A hydraulic cylinder that closes a delimbing knife pushes against an upright between two decks. Design the upright.

1. The decks are 300 mm apart, and both ends are fixed to them.
2. The cylinder's fork is attached to the front face. Its foot is 76 mm wide and reaches 28 mm above and below the cylinder's line. The pin stands 40 mm in front of the face.
3. That line is 165 mm above the lower deck on one side of the machine and 253 mm on the other. One part must serve both.
4. The push is 35.3 kN: 34 kN sideways, along the front face, and 9.6 kN at right angles to it. It repeats with every stem.
5. Behind the front face, 60 mm are free to the next wall.

The factory needs 600 a year.

Most of the push runs sideways, so the upright is a flat bar with its broad side across the machine: 78 mm wide, which seats the 76 mm fork foot with 1 mm to spare on each side.

For bending, the worst line is 165 mm up. If the ends merely rested on the decks, the sideways moment would be 2.5 kNm, or 100 MPa, and the other 0.7 kNm, or 88 MPa through the 25 mm thickness. Together that is 188 MPa. At 15 mm the sum would be about 410 MPa, above the yield of S355. The twist is worst on the other line, 253 mm up. The pin stands 52.5 mm in front of the bar's middle, so the 34 kN twist the bar with 1.8 kNm, and 84% of that goes into the short end above the fork. The shear there is 115 MPa from the twist and 22 MPa from the push itself. With 47 MPa of bending, that equals about 240 MPa, still below the 345 MPa at which S355 of this thickness yields.

The push repeats with every stem, so the welds at the ends tire long before the bar yields. At 137 MPa of shear, a full-penetration weld (100 MPa at two million cycles) lasts about 400,000 full pushes, and a plain fillet weld less. Both ends therefore need bevels and full-penetration welds, and these must be checked for cracks at every service. How many full pushes a machine makes in its life is not given, but at some 100 stems an hour 400,000 are reached after about 4,000 hours, and a harvester head should last 10,000 or more. The 25 mm bar is therefore too thin for the repeated push and must become 40 mm thick. The pin then stands 60 mm in front of the bar's middle and the twist is 2.0 kNm, but the shear falls to 56 MPa from the twist and 14 MPa from the push, 70 MPa together, and the welds last several million full pushes. Behind the thicker bar 20 mm stay free.

As drawn, the part is a plain rectangle, 78 × 300 × 25 mm, laser-cut, without holes; the bevels and the further 15 mm of thickness are still missing. The fork is welded on at whichever height is needed, so both sides use the same piece. Its back stays 35 mm clear of the next wall.

CAD program (build123d, mm):

```python
"""Upper post, drawn lying: y is the height, z = 25 the front face.

The brief's lower deck is the "upper deck" here; its top lies at y = 925, and the top deck's underside at y = 1225.
"""

from collections import namedtuple
from build123d import *

DECK_T = 20
UPPER_DECK_Z = 905
TOP_DECK_Z = 1225
UPPER_BAY = UPPER_DECK_Z + DECK_T
WASHER_T = 2
END_PLAY = 0.8
HUB_ROOM = 2 * WASHER_T + END_PLAY
POST_W = 78
POST_T = 25
Knife = namedtuple("Knife", "pivot bay hub_l blade_z lever_z anchor_x centre radius root end tip width point notches rows")
UPPER = Knife(pivot=(175, 70), bay=UPPER_BAY, hub_l=TOP_DECK_Z - UPPER_BAY - HUB_ROOM, blade_z=(1169, 1060),
              lever_z=(1178, 1090), anchor_x=215, centre=(-63, -335), radius=270, root=62, end=-19, tip=125, width=104, point=26,
              notches=[],
              rows=[(80, 312, 368, 50, 142, 0.85), (72, 292, 358, 50, 112, 0.85), (64, 268, 344, 48, 62, 0.8),
                    (54, 250, 336, 44, 44, 0.7), (40, 242, 330, 39, 39, 0.5), (24, 240, 322, 34, 34, 0.3),
                    (8, 245, 315, 28, 28, 0.38), (-8, 250, 310, 24, 24, 0.38), (-20, 256, 304, 19, 19, 0.35),
                    (-31, 265, 295, 12, 12, 0.35)])


def both(points):
    """The points and their mirror images across x = 0, in the order of an outline."""
    return [*points, *[(-p[0], *p[1:]) for p in reversed(points) if p[0]]]


def outline(points):
    """A sketch through corners (x, y) or (x, y, radius)."""
    with BuildSketch() as sketch:
        with BuildLine():
            turn = sum(a[0] * b[1] - b[0] * a[1] for a, b in zip(points, [*points[1:], points[0]]))
            Polyline(*[p[:2] for p in (points if turn > 0 else points[::-1])], close=True)
        make_face()
        for corner in (p for p in points if len(p) > 2):
            fillet(sketch.vertices().sort_by_distance((*corner[:2], 0))[0], corner[2])
    return sketch.sketch


knife = UPPER

with BuildPart() as post:
    extrude(outline(both([(POST_W / 2, knife.bay), (POST_W / 2, knife.bay + knife.hub_l + HUB_ROOM)])), POST_T)

result = post.part
```
